- A hand lever that locks a grooved hose adapter into a socket. Two per coupling, 100,000 a year.
- Datum: the pin's axis; x outward from the socket, z toward its mouth.
- Pin 6.35 mm across; the slot for the arm is 12 mm wide.
- The socket wall is at x = −5.8. With the arm open, nothing may pass it.
- Locked, the adapter's groove is an arc of 11.1 mm radius about (0.1, 0.85), with its root at x = −11.0. The arm must press on the flank away from the mouth and stay shut by itself.
- Closed, it rests on a face of the body that runs from x = 0.4, z = −15.7 to x = 0.1, z = −29.8.
- The body screws into a pipe port. In a port 72 to 90 mm across, the arm's tip meets the port first, 4 to 15° before the arm reaches that face and at least 7° past centre.
- Loads: 1850 N from the groove, 42° outward from +z; 150 N by hand at the tip.
- A 2 to 2.5 mm wire clip in a 3.2 mm hole at (7.9, 2) must block opening. A pull ring of 4 mm wire must fit.
- Wet, with fertiliser; outdoors.

The lobe settles the lock. Its radius is 8.7 mm and its centre lies 1.7 mm inward of the pin and 1.0 mm below it. The groove's push then passes 0.6 mm to the closing side of the pin, and 1850 N holds the arm shut with about 1.1 N·m. That is with the arm on the body's face. Where a wide port stops it only 7° past centre, the push passes about 0.2 mm from the pin and holds the arm with about 0.4 N·m: still shut, but far more lightly. The lobe reaches x = −10.4, clear of the groove's root. Turned open, the 5.6 mm hub clears the socket wall by 0.2 mm.

The handle is a blade 11.4 mm wide and 1.8 mm thick. Alone it would see over 1000 MPa from 150 N at the tip; a 2.2 mm web, making the section 10 mm deep, brings that to about 130 MPa.

Stainless steel 316 carries this and resists fertiliser. Investment casting forms lobe, web, clip shoulder and the 5.2 mm ring eye together. The pin hole is cored, then drilled and reamed to 6.5 mm for free running.

The model, in FreeCAD:

```python
"""Cam arm."""

import FreeCAD as App
import Part
from FreeCAD import Vector
from math import cos, radians, sin, sqrt, tan

BAND_D, BAND_DRAFT = 76.2, 1.2
BAND_Z0 = 27.2
LAND_Z = 41.3
EDGE = 0.8
PIVOT_X = 37.7
PIVOT_Z = 57
ARM_W, BLADE_T, WEB_T, BOSS_T, ARM_EDGE = 11.4, 1.8, 2.2, 3.6, 0.4
HUB_R, PIVOT_D = 5.6, 6.5
LOBE_R, LOBE_THROW, LOBE_ANGLE, LOBE_ROUND = 8.7, 2, 30, 4
SHOULDER, SHOULDER_ROUND = Vector(9.5, 0, -1), 1
KNEE, KNEE_ROUND = Vector(10.8, 0, -14), 16
THROAT_ANGLE, THROAT_ROUND = 20, 4
HANDLE_L, HANDLE_LEAN = 42, 6
TIP_L, TIP_ANGLE, TIP_ROUND, HEEL_ROUND = 13.6, 31, 1, 4
EYE, EYE_D, BOSS_R, BOSS_ANGLE = Vector(-0.7, 0, -50.3), 5.2, 4.8, 23  # eye for a pull ring
WEB_FILLET = 1.2


def slope(angle):
    return tan(radians(angle))


def toward(angle):
    """A unit step in a sketch, turned clockwise from straight down."""
    return Vector(-sin(radians(angle)), 0, -cos(radians(angle)))


def corner(body, point):
    """The edge across the arm at a point of its side view."""
    return [
        e for e in body.Edges
        if all(v.Point.distanceToLine(point, Vector(0, 1, 0)) < 1e-6 for v in e.Vertexes)
    ]


def band_r(z):
    """Radius of the body's band, the face that the closed arm rests on, at height z above the body's threaded end."""
    return BAND_D / 2 - (LAND_Z - z) * slope(BAND_DRAFT)


HEEL = KNEE + toward(HANDLE_LEAN) * HANDLE_L
TIP = HEEL + toward(90 - TIP_ANGLE) * TIP_L
LOBE = toward(90 - LOBE_ANGLE) * LOBE_THROW


def arm_hollow():
    """The hollow on one side of the arm's web, which leaves the handle as a thin blade."""
    bend = 90 - TIP_ANGLE - HANDLE_LEAN
    heel = HEEL + toward(90 + HANDLE_LEAN + bend / 2) * (BLADE_T / cos(radians(bend / 2)))
    throat = heel - toward(HANDLE_LEAN) * (HANDLE_L - 3)
    tip, neck = heel + toward(90 - TIP_ANGLE) * (TIP_L + 5), throat + toward(90 + THROAT_ANGLE) * 12
    outline = Part.makePolygon([tip, heel, throat, neck, Vector(tip.x, 0, neck.z), tip])
    hollow = Part.Face(outline).translated(Vector(0, -WEB_T / 2, 0)).extrude(Vector(0, -ARM_W, 0))
    hollow = hollow.makeFillet(HEEL_ROUND - BLADE_T, corner(hollow, heel))
    hollow = hollow.makeFillet(THROAT_ROUND, corner(hollow, throat))
    floor = max(hollow.Faces, key=lambda f: f.CenterOfMass.y)
    return hollow.makeFillet(WEB_FILLET, floor.Edges)


# the web's edge lies on the band
armpit, stop = [
    Vector(band_r(PIVOT_Z + z) - PIVOT_X, 0, z) for z in (LOBE.z - LOBE_R, BAND_Z0 - PIVOT_Z)
]
brow, notch = Vector(TIP.x, 0, EYE.z + BOSS_R / 2), Vector(HUB_R, 0, SHOULDER.z)

# eccentric lobe, flat on top to clear the socket when open; hub, shoulder and handle
hub_top, hub_side = Vector(0, 0, HUB_R), Vector(HUB_R, 0, 0)
lobe_top = Vector(LOBE.x - sqrt(LOBE_R**2 - (HUB_R - LOBE.z) ** 2), 0, HUB_R)
lobe_bottom = LOBE - Vector(0, 0, LOBE_R)
outline = Part.Wire([
    Part.Arc(hub_top, Vector(HUB_R * sin(radians(45)), 0, HUB_R * cos(radians(45))), hub_side).toShape(),
    *Part.makePolygon(
        [hub_side, notch, SHOULDER, KNEE, HEEL, TIP, brow, stop, armpit, lobe_bottom]
    ).Edges,
    Part.Arc(lobe_bottom, LOBE - Vector(LOBE_R, 0, 0), lobe_top).toShape(),
    Part.LineSegment(lobe_top, hub_top).toShape(),
])
side = Part.Face(outline).translated(Vector(0, ARM_W / 2, 0)).extrude(Vector(0, -ARM_W, 0))
for point, r in ((lobe_top, LOBE_ROUND), (notch, EDGE), (SHOULDER, SHOULDER_ROUND), (KNEE, KNEE_ROUND),
                 (HEEL, HEEL_ROUND), (TIP, TIP_ROUND), (brow, BOSS_R), (stop, BOSS_R), (armpit, 2)):
    side = side.makeFillet(r, corner(side, point))

hollow = arm_hollow()
rims = [e for e in side.Edges if abs(e.CenterOfMass.y) > ARM_W / 4]
arm = side.makeFillet(ARM_EDGE, rims).cut(hollow).cut(hollow.mirror(Vector(0, 0, 0), Vector(0, 1, 0)))

# boss round the eye
along, across = toward(90 - BOSS_ANGLE) * BOSS_R, toward(-BOSS_ANGLE) * BOSS_R
outline = Part.Wire([
    Part.Arc(EYE + across, EYE - along, EYE - across).toShape(),
    *Part.makePolygon(
        [EYE - across, EYE - across + along * 2, EYE + across + along * 2, EYE + across]
    ).Edges,
])
boss = Part.Face(outline).translated(Vector(0, BOSS_T / 2, 0)).extrude(Vector(0, -BOSS_T, 0)).common(side)

result = arm.fuse(boss)
for point, d in ((Vector(0, 0, 0), PIVOT_D), (EYE, EYE_D)):
    hole = Part.makeCylinder(d / 2, 2 * ARM_W, point - Vector(0, ARM_W, 0), Vector(0, 1, 0))
    result = result.cut(hole)
result = result.removeSplitter()
Part.show(result)
```
